Design the finger lever of a hydraulic bicycle brake. Datum: pivot axis z, x toward the handlebar, y along it and away from the grip.

It turns in a 10 mm fork slot on two bushes, each 6 mm outside and 3.8 mm long with a 0.9 mm flange. A barrel 10 mm in diameter and 8 mm long swivels in it at (13.5, -5); a 4 mm rod runs from there toward +y, and a key must reach the rod's tail. A 5 x 2 mm magnet faces +x at (23, -5.7). A parking catch bears on a shoulder at (-8.7, 0.8) with about 1 kN. A torsion spring of 0.8 mm wire, mean radius 5.8 mm, sits round the pivot on the -z side.

Fingers pull at (-33.7, -78.5): 100 N daily, 400 N in a panic, which puts 2.35 kN on the rod. The lever swings 42° and must clear a 32 mm grip on x = 60.5. Outdoor use, bare hands, 100,000 a year.

Forged 6061, aged to T6, suits a long part that is bent at every stop. The blade lies flat in the die with 3° of draft, and only the hub and a flute are machined, the hub to 8 mm thick, so that with both flanges it fills 9.8 mm of the 10 mm slot.

The pivot carries over six times the finger force, so the eye matters most. The notch that forms the catch's shoulder is cut to a 4.9 mm radius, which leaves 1.9 mm round the 6 mm bush hole. The spring gets a groove 2 mm wide and 2 mm deep outside that radius, with a slot for its leg.

A 4.6 mm slot lets the rod swing, and a 4.4 mm hole behind the barrel admits the key.

The shank widens to 12 mm under the fingers, and an 8 mm flute down its back takes out weight. It ends in a 17 mm ball, so there is no sharp tip.

The part in FreeCAD (millimetres):

```python
"""Blade."""

import FreeCAD as App
import Part
from FreeCAD import Vector
from math import copysign, cos, radians, sin, tan

FORGE_DRAFT = 3
FORGE_STOCK = 1
POINT = tan(radians(31))  # depth of a drill's point for each mm of radius
UP = Vector(0, 0, 1)
BACK = Vector(0, 1, 0)
BORE_X = 13.5
HUB_Z = 4
EYE_R = 5.1
BUSH_D = 6
BARREL_Y, BARREL_D, LOBE_X, MAGNET_Y, MAGNET_D, MAGNET_T = -5, 10, 23, -5.7, 5, 2
HUB = [(-9.5, 1.8, 0.8), (-9.5, -2, 4), (-4, -22, 1), (3, -22, 1), (7.8, -15.4, 6.5), (LOBE_X, -14.8, 7), (LOBE_X, 3, 5.5), (3, 3, 1), (0, 1.8, 1)]
HUB_STEP, HUB_STEP_ANGLE = (-1.2, -8.8), -39
SHANK = [((-7.5, -2), (4, -6), 4.9, 1.5, 1), ((-8.4, -11), (5.7, -14.1), 5.2, 1.5, 1), ((-8.3, -20), (5, -22.7), 5.3, 2, 1),
         ((-8.7, -29), (3.8, -31.2), 5.5, 2.8, 1), ((-10.2, -37), (1, -39.2), 5.8, 4, 1), ((-13.8, -45), (-4.5, -47.8), 6, 5, 1),
         ((-18.7, -53.5), (-10.3, -57.2), 6, 5.3, 1), ((-23.8, -62), (-15.8, -66.3), 6, 5.3, 1), ((-29, -70.5), (-21.2, -75.1), 6, 5.3, 1),
         ((-33.7, -78.5), (-26.3, -83.1), 5.9, 5.2, 1), ((-37.3, -84), (-30.1, -88.9), 5.9, 5, 1.2), ((-41.2, -87.3), (-33.6, -93), 6, 5, 2.2),
         ((-46, -88.6), (-36.8, -96.3), 6.7, 6, 4), ((-52, -90), (-41, -99.5), 7.5, 6.8, 6.5)]  # front, back, half width, and the radii at front and back
BALL_AT, BALL_D = (-48, -96), 17
FLUTE_AT, FLUTE_ANGLE, FLUTE_D, FLUTE_L = (1.7, -42), -31.5, 8, 84
SHOULDER, SHOULDER_FACE, SHOULDER_FLANK, NOTCH_FOOT, EYE_CUT_R = (-8.7, 0.8), -54, -137, (-4.7, -2.8), 4.9  # the catch's steps bear here
GROOVE_W, GROOVE_Z = 2, -2  # round the eye, for the return spring
RETURN_R = 5.8
RETURN_WIRE = 0.8
RETURN_START, RETURN_WRAP, BLADE_LEG = 119, 826, 7  # degrees at which the coil starts and through which it runs
ROD_SLOT_ANGLE, ROD_SLOT_W, ROD_SLOT_D, ROD_SLOT_R = 70, 4.6, 16, 10.6


def polar(radius, angle, centre=(0, 0)):
    return (centre[0] + radius * cos(radians(angle)), centre[1] + radius * sin(radians(angle)))


def outline(corners, origin=Vector(0, 0, 0), x_dir=Vector(1, 0, 0), y_dir=Vector(0, 1, 0), inset=0):
    """A closed wire through corners (x, y, radius)."""
    points = [origin + x_dir * x + y_dir * y for x, y, _ in corners]
    bends = []
    for i, corner in enumerate(points):
        before = (points[i - 1] - corner).normalize()
        after = (points[(i + 1) % len(points)] - corner).normalize()
        half = before.getAngle(after) / 2
        inward = (before + after).normalize()
        # the radius shrinks at an outer corner and grows at an inner one
        shift = copysign(inset, after.cross(before).z)
        radius = corners[i][2] - shift
        corner = corner + inward * (shift / sin(half))
        start = corner + before * (radius / tan(half))
        middle = corner + inward * (radius / sin(half) - radius)
        end = corner + after * (radius / tan(half))
        bends.append((radius, start, middle, end))

    edges = []
    for i, (radius, start, middle, end) in enumerate(bends):
        if radius:
            edges.append(Part.Arc(start, middle, end).toShape())
        edges.append(Part.LineSegment(end, bends[(i + 1) % len(bends)][1]).toShape())
    return Part.Wire(edges)


def drilled(at, along, d, depth):
    """What a drill takes out."""
    r = d / 2
    body = Part.makeCylinder(r, depth + 0.5, at - along * 0.5, along)
    return body.fuse(Part.makeCone(r, 0, r * POINT, at + along * depth, along))


def blade_forging():
    height = HUB_Z + FORGE_STOCK
    draft = height * tan(radians(FORGE_DRAFT))
    hub = Part.makeLoft([outline(HUB), outline(HUB, Vector(0, 0, height), inset=draft)], True, True)
    hub = hub.fuse(Part.makeCone(EYE_R, EYE_R - draft, height))
    hub = hub.fuse(hub.mirror(Vector(0, 0, 0), UP)).removeSplitter()

    sections = []
    for front, back, half, r0, r1 in SHANK:
        across = Vector(*back, 0) - Vector(*front, 0)
        deep, lean = across.Length, half * tan(radians(FORGE_DRAFT + 1))
        across.normalize()
        corners = [(0, 0, 0), (lean, -half, r0), (deep - lean, -half, r1), (deep, 0, 0), (deep - lean, half, r1), (lean, half, r0)]
        sections.append(outline(corners, Vector(*front, 0), across, UP))
    shank = Part.makeLoft(sections, True, False, False, 8)

    centre = Vector(*BALL_AT, 0)
    ball = Part.makeSphere(BALL_D / 2)
    ball.rotate(Vector(0, 0, 0), UP, 60)
    ball.translate(centre)

    def at_neck(edge):
        if edge.Degenerated or isinstance(edge.Curve, Part.Circle):
            return False
        return all(abs((v.Point - centre).Length - BALL_D / 2) < 0.01 for v in edge.Vertexes)

    forging = hub.fuse(shank).fuse(ball)
    return forging.makeFillet(3, [edge for edge in forging.Edges if at_neck(edge)])


BLADE_HOLES = [
    dict(at=Vector(BORE_X - 1, BARREL_Y - 11, 0), along=BACK, d=4.4, depth=7.5),  # for the key that sets the reach
    dict(at=Vector(LOBE_X, MAGNET_Y, 0), along=Vector(-1, 0, 0), d=MAGNET_D + 0.1, depth=MAGNET_T),
]
NOTCH = [(*polar(3, SHOULDER_FLANK, SHOULDER), 0), (*SHOULDER, 0), (*polar(1.3, SHOULDER_FACE, SHOULDER), 1.05), (*NOTCH_FOOT, 1.05),
         (*polar(EYE_CUT_R / cos(radians(30)), 154), EYE_CUT_R), (0, EYE_CUT_R / sin(radians(124)), 0), (-11, 6, 0)]

hub_steps = []
for z in (-HUB_Z - 4, HUB_Z):
    step = Part.makeBox(70, 35, 4, Vector(-35, 0, z))
    step.Placement = App.Placement(Vector(*HUB_STEP, 0), App.Rotation(UP, HUB_STEP_ANGLE))
    hub_steps.append(step)

openings = [
    Part.Face(outline(NOTCH, Vector(0, 0, -HUB_Z - 1))).extrude(UP * (2 * (HUB_Z + 1))),
    Part.makeCylinder(BUSH_D / 2, 2 * (HUB_Z + 1), Vector(0, 0, -HUB_Z - 1)),
    Part.makeCylinder(BARREL_D / 2, 2 * (HUB_Z + 1), Vector(BORE_X, BARREL_Y, -HUB_Z - 1)),
]

# the return spring leaves its coil along y, before the groove is turned into place
leg_start = Vector(EYE_CUT_R + GROOVE_W / 2, 0, GROOVE_Z)
leg_end = Vector(RETURN_R + (RETURN_WIRE - GROOVE_W) / 2, BLADE_LEG, GROOVE_Z)
leg_start = leg_start + (leg_end - leg_start) * 0.1  # the slot's round start lies within the ring
leg = (leg_end - leg_start).normalize() * (GROOVE_W / 2)
leg_side = UP.cross(leg)
leg_groove = Part.Face(Part.Wire([
    Part.LineSegment(leg_start + leg_side, leg_end + leg_side).toShape(),
    Part.Arc(leg_end + leg_side, leg_end + leg, leg_end - leg_side).toShape(),
    Part.LineSegment(leg_end - leg_side, leg_start - leg_side).toShape(),
    Part.Arc(leg_start - leg_side, leg_start - leg, leg_start + leg_side).toShape(),
])).extrude(UP * -HUB_Z)
leg_groove.rotate(Vector(0, 0, 0), UP, RETURN_START + RETURN_WRAP)
groove = (
    Part.makeCylinder(EYE_CUT_R + GROOVE_W, HUB_Z, Vector(0, 0, GROOVE_Z - HUB_Z))
    .fuse(leg_groove)
    .cut(Part.makeCylinder(EYE_CUT_R, HUB_Z, Vector(0, 0, GROOVE_Z - HUB_Z)))
)

rod_slot = Part.makeCylinder(
    ROD_SLOT_D / 2,
    ROD_SLOT_W,
    Vector(*polar(ROD_SLOT_R, ROD_SLOT_ANGLE, (BORE_X, BARREL_Y)), -ROD_SLOT_W / 2),
)

flute_dir = Vector(*polar(1, FLUTE_ANGLE - 90), 0)
flute = Part.makeCylinder(FLUTE_D / 2, FLUTE_L, Vector(*FLUTE_AT, 0) - flute_dir * (FLUTE_D / 2), flute_dir)
flute_rim = max(flute.Edges, key=lambda edge: edge.CenterOfMass.y)
flute = flute.makeFillet(FLUTE_D / 2 - 0.01, [flute_rim])

result = blade_forging().cut(hub_steps).cut(openings).cut(groove).cut(rod_slot).cut(flute)
for hole in BLADE_HOLES:
    result = result.cut(drilled(**hole))
result = result.removeSplitter()
Part.show(result)
```
